- Base of a small toy car; everything mounts on it. Datum: nose x = 0, centreline y = 0.
- Front uprights, 3 mm thick, stand against it at y = ±20.2. Each has a slot 7.9 × 2.9 mm at x = 49.5. Their end notches, 2.9 mm high, straddle it before x = 29.7 and after x = 71.8.
- Rear uprights: y = ±23.2, slots at x = 128.5, notches before x = 104.5 and after x = 150.
- Wheels, 30 mm across: x = 51.5 and 128.5, from y = ±33 outward. Their hubs' bosses reach in to y = ±29.6. Between boss and upright, loose 3 mm spacer rings sit on the axle, two at each front wheel and one at each rear, with 0.4 mm play. Axles lie 7 mm below its top.
- A gear, 26 × 2.5 mm, on the rear axle at y = -13, floating 0.4 mm each way, rises through it.
- Motor, 20.1 mm round with flats 15.1 mm apart, lies on top across x = 124.3. Straps 2.5 × 1 mm hold it at y = -1 and 11.
- Battery holder, 58 × 32 × 15 mm, sticks on top by a foam pad 40 × 25 × 1 mm, both centred at x = 40, y = 0.
- Loads: 50 N down at x = 90; 50 N rearward on the nose.
- Indoors; 10,000 a year.

The uprights' 2.9 mm notches call for 3 mm board with a 0.1 mm squeeze. MDF is even enough for that, and laser cutting lets the fit follow each batch.

Each upright gets an 8 mm tab, split by a 2.1 mm slit into two prongs that give as they enter the 7.9 mm slot. Beyond each wheel bay the board widens again to fill the notches.

The gear slot is 30.5 × 6 mm. The gear's 26 mm rim rises through it, with 1.35 mm left at each side after its float.

Each strap has two holes whose outer edges lie 16.4 mm apart. A strap leaves the motor √(11.05² − 7.55²) = 8.07 mm from its centre, so the motor can shift only 0.13 mm.

Under the 50 N press, the most stressed section, 17.7 mm of wood beside a triangular window, sees 19 MPa; MDF bears about 23. The nose frame narrows to about 4.3 mm at its sides, so the knock needs a test.

The part in CadQuery (millimetres):

```python
"""Chassis."""

import math
import cadquery as cq

SHEET = 3  # as measured on each batch, 2.8 to 3.2: slots, tabs and waists follow it; bearings, mesh and side play stay as they are
LEAD_IN = 0.4  # on the tabs' corners
CORNER_R = 1
WHEEL_D = 30
AXLE_Z = WHEEL_D / 2
REAR_AXLE_X = 128.5
WHEEL_Y = 33  # the open ends of the wheels' drums
BOSS_OUT = 3.4  # from there to the end of the hub's boss, which backs the rings
SIDE_PLAY = 0.4  # at each side plate
FRONT_RINGS = 2  # at each wheel; the second makes up for the narrower front waist
REAR_RINGS = 1
DECK_RISE = 7  # from the axles to the deck's top, which the motor lies on
DECK_TOP = AXLE_Z + DECK_RISE
BOSS_Y = WHEEL_Y - BOSS_OUT
FRONT_WAIST = BOSS_Y - SIDE_PLAY - (FRONT_RINGS + 1) * SHEET  # half widths where the side plates lie against the deck
REAR_WAIST = BOSS_Y - SIDE_PLAY - (REAR_RINGS + 1) * SHEET
FRONT_BAY = (29.5, 72)  # the wheel bays, from and to
REAR_BAY = (102, 151)
FRONT_TAB_X = 49.5
REAR_TAB_X = REAR_AXLE_X
TAB_W = 8
TAB_SLIT = (2.1, 7.5)  # makes two springy prongs of each tab
DECK_OUTLINE = [
    (0, 0), (10.5, 21), (7, 28.5), (16.5, 39), (FRONT_BAY[0], 39),
    (FRONT_BAY[0], FRONT_WAIST), (FRONT_BAY[1], FRONT_WAIST),
    (FRONT_BAY[1], 26), (90.5, 40.5), (104.5, 40.5), (104.5, 34), (REAR_BAY[0], 31.5),
    (REAR_BAY[0], REAR_WAIST), (REAR_BAY[1], REAR_WAIST),
    (REAR_BAY[1], 46), (159.5, 46), (171, 39), (171, 20), (161, 14),
]
NOSE_WINDOW = [(8.5, 0), (15.5, 16), (14.5, 23), (23, 27)]
FLARE_WINDOW = [(82.5, 26.5), (94.5, 36), (94.5, 26.5)]
TAIL_WINDOW = [(157.5, 19.5), (157.5, 40), (165.5, 36.5), (165.5, 22.5)]
ARROW = [(0, 0), (12, 13)]  # the three windows under the holder
ARROW_X = 26.5
ARROW_PITCH = 17.5
ARROWS = 3
GEAR_SLOT = (30.5, 6)  # length, width
GEAR_SLOT_Y = -13
MODULE = 0.5
PINION_TEETH = 10
GEAR_TEETH = 50
MESH_PLAY = 0.15  # contact ratio 1.42 with the axle up in its holes, and 1.25 with it down
CENTRES = MODULE * (PINION_TEETH + GEAR_TEETH) / 2 + MESH_PLAY
MOTOR_FLATS = 15.1
MOTOR_Z = DECK_TOP + MOTOR_FLATS / 2
MESH_ANGLE = 180 - math.degrees(math.asin((MOTOR_Z - AXLE_Z) / CENTRES))  # from the axle to the motor, over +x
MOTOR_X = REAR_AXLE_X + CENTRES * math.cos(math.radians(MESH_ANGLE))
TIE_YS = (-1, 11)
TIE_HOLE = (2.2, 3.5)
TIE_SPAN = 16.4  # over both holes of one tie
TIE_WEB = TIE_SPAN - 2 * TIE_HOLE[0]  # the deck between them


def both_sides(half):
    """The whole outline from its right half."""
    return half + [(x, -y) for x, y in reversed(half) if y]


def left(outline):
    return [(x, -y) for x, y in reversed(outline)]


def plate(outline):
    """A polygon, one sheet thick."""
    return cq.Workplane("XY").polyline(outline).close().extrude(SHEET)


def tab(width):
    """A tab that stands one sheet high on the x axis."""
    w = width / 2
    return plate([(-w, 0), (w, 0), (w, SHEET - LEAD_IN), (w - LEAD_IN, SHEET), (LEAD_IN - w, SHEET), (-w, SHEET - LEAD_IN)])


# the corners at the waists stay sharp
chassis = (
    plate(both_sides(DECK_OUTLINE))
    .edges("|Z")
    .filter(lambda e: all(abs(abs(e.Center().y) - y) > 0.01 for y in (FRONT_WAIST, REAR_WAIST)))
    .fillet(CORNER_R)
)

for x, waist in ((FRONT_TAB_X, FRONT_WAIST), (REAR_TAB_X, REAR_WAIST)):
    right_tab = tab(TAB_W).translate((x, waist, 0))
    chassis = chassis.union(right_tab).union(right_tab.mirror("XZ"))
    slit_y = waist + SHEET - TAB_SLIT[1] / 2
    chassis = chassis.cut(
        cq.Workplane("XY").pushPoints([(x, slit_y), (x, -slit_y)]).rect(*TAB_SLIT).extrude(SHEET)
    )

for window in (both_sides(NOSE_WINDOW), FLARE_WINDOW, left(FLARE_WINDOW), TAIL_WINDOW, left(TAIL_WINDOW)):
    chassis = chassis.cut(plate(window))
for k in range(ARROWS):
    chassis = chassis.cut(plate(both_sides(ARROW)).translate((ARROW_X + k * ARROW_PITCH, 0, 0)))

chassis = chassis.cut(
    cq.Workplane("XY").center(REAR_AXLE_X, GEAR_SLOT_Y).rect(*GEAR_SLOT).extrude(SHEET)
)
chassis = chassis.cut(
    cq.Workplane("XY")
    .pushPoints([(MOTOR_X + side * (TIE_WEB + TIE_HOLE[0]) / 2, y) for y in TIE_YS for side in (1, -1)])
    .rect(*TIE_HOLE)
    .extrude(SHEET)
)

result = chassis
```
